Design the lid that shuts the encoder room of an industrial motor against dust and splashing. It lies on the flat rear face of an 80 mm square housing whose corners are on a 100 mm circle, and that face is the datum: the housing has a 71 mm bore 2.4 mm deep to centre the lid, round it a step 75.2 mm across and 1.2 mm deep with a 71 x 1.5 O-ring, and four holes at (±30.5, ±33.5) for M3 cap screws with heads 5.5 mm across and 3 mm high. The lid may stand up to 8 mm behind the datum with no screw head proud of it, carries no load but the seal and an occasional knock, and is wanted 12,000 times a year.

The lid needs a flat sealing face, a short spigot and a stiff plate. I die-cast it in A380, because the hollow inside the spigot and the drafted edge then cost nothing, and only the joint side and the screw holes are machined.

The plate is 5 mm thick at the rim, so an M3 head fits inside it: the counterbore leaves 1.8 mm under the head, whose top ends 0.2 mm below the rear face. Behind the spigot the plate is hollowed to 3 mm, which saves metal and keeps the casting's thickness more even.

The spigot is 70.96 mm across and 2.2 mm long, 0.2 mm shorter than its seat, so the joint face closes first. That face is turned flat and presses the O-ring into its step. All four screws lie outside the ring, so their holes need no seals.

CAD program (build123d, mm):

```python
"""Rear cover."""

from functools import cache
from build123d import *

BODY_W, BODY_CORNER_D = 80, 100
COVER_T = 5
STOCK = 0.5  # left on cast faces that are machined
LEAD_IN, CAST_R = 0.5, 0.8
SPIGOT_PLAY = 0.04
COVER_SEAT_D = 71
COVER_SPIGOT_L = 2.2
COVER_WALL = 3
M3_CLEAR = 3.4
M3_HEAD_SEAT_D = 6
COVER_SCREW_XY, COVER_SCREW_SEAT = (30.5, 33.5), 1.8


def corners(x, y):
    return [(x, y), (-x, y), (-x, -y), (x, -y)]


def half_section(*points):
    """The section of a round feature from (diameter, z) pairs, to be revolved about z."""
    with BuildSketch(Plane.XZ) as section:
        with BuildLine():
            Polyline([(d / 2, z) for d, z in points], close=True)
        make_face()
    return section.sketch


def clipped_square(width, corner_d, z):
    """A square whose corners are turned off."""
    with BuildSketch(Plane.XY.offset(z)) as outline:
        Rectangle(width, width)
        Circle(corner_d / 2, mode=Mode.INTERSECT)
    return outline.sketch


def rims(builder, z, *diameters):
    """The round edges of these diameters at height z."""
    level = builder.edges().filter_by(GeomType.CIRCLE).filter_by_position(Axis.Z, z - 0.01, z + 0.01)
    return [edge for edge in level if any(abs(2 * edge.radius - d) < 0.01 for d in diameters)]


@cache
def cover_casting():
    """The cover as it leaves the die, parted at its joint face."""
    tip, floor = -COVER_SPIGOT_L - STOCK, COVER_T - COVER_WALL
    with BuildPart() as casting:
        loft([clipped_square(BODY_W, BODY_CORNER_D, -STOCK), clipped_square(BODY_W - 0.4, BODY_CORNER_D - 0.4, COVER_T)])
        revolve(half_section((0, tip), (COVER_SEAT_D + 0.8, tip), (COVER_SEAT_D + 1.1, -STOCK), (0, -STOCK)), Axis.Z)
        revolve(half_section((0, tip), (COVER_SEAT_D - 5, tip), (COVER_SEAT_D - 6, floor), (0, floor)), Axis.Z, mode=Mode.SUBTRACT)
        fillet(rims(casting, floor, COVER_SEAT_D - 6) + rims(casting, -STOCK, COVER_SEAT_D + 1.1), CAST_R)
    return casting.part


past, d = BODY_CORNER_D + 2, COVER_SEAT_D - SPIGOT_PLAY
with BuildPart() as cover:
    add(cover_casting())
    revolve(half_section((past, 0), (d, 0), (d, LEAD_IN - COVER_SPIGOT_L), (d - 2 * LEAD_IN, -COVER_SPIGOT_L), (0, -COVER_SPIGOT_L), (0, -4), (past, -4)),
            Axis.Z, mode=Mode.SUBTRACT)
    with Locations(Plane.XY.offset(COVER_T)), Locations(*corners(*COVER_SCREW_XY)):
        CounterBoreHole(M3_CLEAR / 2, M3_HEAD_SEAT_D / 2, COVER_T - COVER_SCREW_SEAT)

result = cover.part
```
